Each arm of our spraying drone folds straight down through 90°. You have the half that sits on the outer tube.

Datum: centre of the joint face on the tube's axis, x outward, z up.
- Tube: 35 mm outside, 31 mm bore.
- Pivot: a 6 mm pin along y at x = 0, z = -30, in a fork 16.2 mm wide. Two flanged bushes run on it: 8 mm outside, 6 mm barrel, flange 12 x 1 mm.
- The fork's floor at x = -8.5 stops the folded arm. A rubber brake pad stands 1 mm proud of it.
- Lock: the other half has a 20 mm wide pad at z = 22, with an upright M6 hand screw at x = -7. Its 14 mm collar has a 90° cone below, whose rim is at z = 27.5 when tight.
- A cable loom with plugs passes through a 30 mm round way.

The rotor lifts 150 N at x = 435. Outdoors, with farm chemicals; 1,200 a year.

Thrust makes 150 N x 0.435 m = 65 N m and presses the joint faces together above the pivot. The pull on the eye is then at most 65 / 0.030 = 2.2 kN. The eye is 14 mm wide, so with both bush flanges it fills 16 mm of the fork. Beside the 8 mm bore it keeps 98 mm², which gives 22 MPa.

I mill it in one piece from 7075-T6. The tube sits 42 mm deep in a 35.1 mm socket, bonded and riveted, inside a 41 mm sleeve with a bead at its end.

The eye's inner side lies 8 mm from the pivot and squeezes the pad by 0.5 mm in flight. The heel lies 8.5 mm below the pivot, so it meets the fork's floor at 90° and squeezes the pad by 1 mm.

On top, a 5.5 mm thick tongue reaches over the pad. Its slot is open at the end, so it slips off the slackened screw, and a conical seat lets the collar draw the arm home.

The model, in OpenSCAD:

```openscad
// Outer hinge.

$fn = 96;
eps = 0.01;

CLEAR = 6.6;
RIVET_HOLE = 3.3;
SOCKET_D = 35.1;
SLEEVE_D = 41;
SLEEVE_L = 48;
BEAD_D = 43;
BEAD_L = 4;
FLUTE_D = 4;
FLUTE_DEPTH = 0.8;
FLUTE_ANGLE = 45;
FLUTE_FROM = 14;
FLUTE_TO = 40;
OUTER_WEB = 6;
HINGE_BORE = 30;
CABLE_WAY_EDGE = 0.6;
HINGE_RIVET_X = 40;
PIVOT_DROP = 30;
EYE_R = 8;
EYE_TOP = 6.5;
EYE_CORNER = 5;
KEEL_L = 24;
KEEL_W = 26;
KEEL_STEP = 22;
KEEL_BLEND = 5.5;
EYE_W = 14;
HEEL_R = 9;
FOLD_STOP = 8.5;
BUSH_OD = 8;
LOCK_X = -7;
LOCK_PAD_Z = 22;
LOCK_PAD_W = 20;
TONGUE_L = 17;
TONGUE_TOP = 27.5;
TONGUE_BACK = 6;
LOCK_COLLAR_D = 14;

high = -PIVOT_DROP + EYE_TOP;
heel = -PIVOT_DROP - FOLD_STOP;

function arc(x, y, r, from, to, steps = 24) =
    [for (i = [0:steps]) let (a = from + (to - from) * i / steps) [x + r * cos(a), y + r * sin(a)]];

// A round body along y, to be taken away as a hole.
module rod(x, z, d, length) {
    translate([x, 0, z])
        rotate([90, 0, 0])
            cylinder(d = d, h = length, center = true);
}

// A body of revolution about x from (diameter, x) corners.
module spun(profile) {
    rotate([0, 90, 0])
        rotate_extrude()
            polygon([for (p = profile) [p[0] / 2, p[1]]]);
}

// The sleeve with its keel below and its lock pad above, blended.
module hinge_section(keel_w, drop, top) {
    offset(r = -KEEL_BLEND)
        offset(delta = KEEL_BLEND) {
            circle(d = SLEEVE_D);
            translate([-keel_w / 2, -drop]) square([keel_w, drop]);
            translate([-LOCK_PAD_W / 2, 0]) square([LOCK_PAD_W, top]);
        }
}

module hinge_side() {
    polygon(concat(
        [[0, high]],
        arc(-EYE_R + EYE_CORNER, high - EYE_CORNER, EYE_CORNER, 90, 180),
        arc(-EYE_R + HEEL_R, heel + HEEL_R, HEEL_R, 180, 270),
        [[EYE_R, heel], [KEEL_L, -KEEL_STEP], [KEEL_L, KEEL_STEP], [TONGUE_BACK, TONGUE_TOP],
         [-TONGUE_L, TONGUE_TOP], [-TONGUE_L, LOCK_PAD_Z], [0, LOCK_PAD_Z]]
    ));
}

// The plain end with its bead.
module hinge_sleeve() {
    spun([[0, KEEL_L - eps], [SLEEVE_D, KEEL_L - eps], [SLEEVE_D, SLEEVE_L - BEAD_L],
          [BEAD_D, SLEEVE_L - BEAD_L], [BEAD_D, SLEEVE_L], [0, SLEEVE_L]]);
}

// Tube socket, cable way, rivet holes and flutes.
module hinge_hollows(web) {
    spun([[0, -eps], [HINGE_BORE + 2 * (CABLE_WAY_EDGE + eps), -eps], [HINGE_BORE, CABLE_WAY_EDGE],
          [HINGE_BORE, web], [SOCKET_D, web], [SOCKET_D, SLEEVE_L - 0.5],
          [SOCKET_D + 1 + 2 * eps, SLEEVE_L + eps], [0, SLEEVE_L + eps]]);
    rod(HINGE_RIVET_X, 0, RIVET_HOLE, 2 * SLEEVE_D);
    for (a = [FLUTE_ANGLE, 180 - FLUTE_ANGLE])
        rotate([a, 0, 0])
            hull()
                for (x = [FLUTE_FROM, FLUTE_TO])
                    translate([x, (SLEEVE_D + FLUTE_D) / 2 - FLUTE_DEPTH, 0])
                        sphere(d = FLUTE_D);
}

module lock_slot() {
    // the tongue slips off the slackened screw
    hull()
        for (x = [LOCK_X, -2 * TONGUE_L - LOCK_X])
            translate([x, 0, LOCK_PAD_Z - eps])
                cylinder(d = CLEAR, h = TONGUE_TOP);

    collar_h = (LOCK_COLLAR_D - CLEAR) / 2 + 0.5;
    translate([LOCK_X, 0, TONGUE_TOP - collar_h])
        cylinder(r1 = CLEAR / 2 - 0.5, r2 = LOCK_COLLAR_D / 2 + eps, h = collar_h + eps);
}

difference() {
    union() {
        intersection() {
            rotate([90, 0, 90])
                linear_extrude(2 * KEEL_L, center = true)
                    hinge_section(EYE_W, -heel, TONGUE_TOP);
            rotate([90, 0, 0])
                linear_extrude(2 * SLEEVE_D, center = true)
                    hinge_side();
        }
        hinge_sleeve();
    }
    hinge_hollows(OUTER_WEB);
    rod(0, -PIVOT_DROP, BUSH_OD, 2 * KEEL_W);
    lock_slot();
}
```
